- Front wall of the groove in which a gripper's piston rod drives three levers. It draws their tails back to close the jaws. Datum: its rear face, on the rod's axis.
- Rod: sits on a neck 5.4 mm across, with a 0.2 mm chamfer and an M3 thread.
- Fixing: one M3 × 8 socket screw, head 5.5 mm; at least 4.5 mm of it must enter the neck.
- Tails: three at 120°, 6 mm wide with round ends, touching 3.9 to 4.1 mm off the axis and sliding slightly.
- Room: goes in from the front between jaws that stand 7.7 mm from the axis. With the jaws open, their undersides are 5 mm ahead of the datum.
- Load: 377 N, at worst on one tail.
- Greased. Quantity: 500 a year.

Line contact with sliding tails asks for a hard, flat face. I turn the disc from 42CrMo4 bar, part it off, harden it and grind both faces.

At 12 mm diameter, the full 6 mm width of each tail bears on the flat, and the disc still passes between the open jaws with 1.7 mm to spare all round. It is 3 mm thick, so the M3 × 8 screw enters the neck by 5 mm and the disc stays 2 mm behind the jaws.

One tail alone pulls with 377 N × 4.1 mm = 1.55 N m. With 3 kN of screw preload, the disc's edge begins to lift from the neck at about 2.3 N m, so the joint stays closed.

The hole is a plain 3.2 mm, and both rims have the same 0.3 mm chamfer. With no front or back, the disc cannot be fitted the wrong way up.

CAD program (CadQuery, mm):

```python
"""Rod cap. Hardened disc that draws the levers' tails back; it fits either way up"""

import cadquery as cq

BREAK = 0.3  # small chamfers
CAP_D, CAP_THICK, CAP_HOLE = 12, 3, 3.2

result = (
    cq.Workplane("XY")
    .circle(CAP_D / 2)
    .extrude(CAP_THICK)
    .edges("%CIRCLE")
    .chamfer(BREAK)
    .faces(">Z")
    .workplane(origin=(0, 0, 0))
    .hole(CAP_HOLE)
)
```
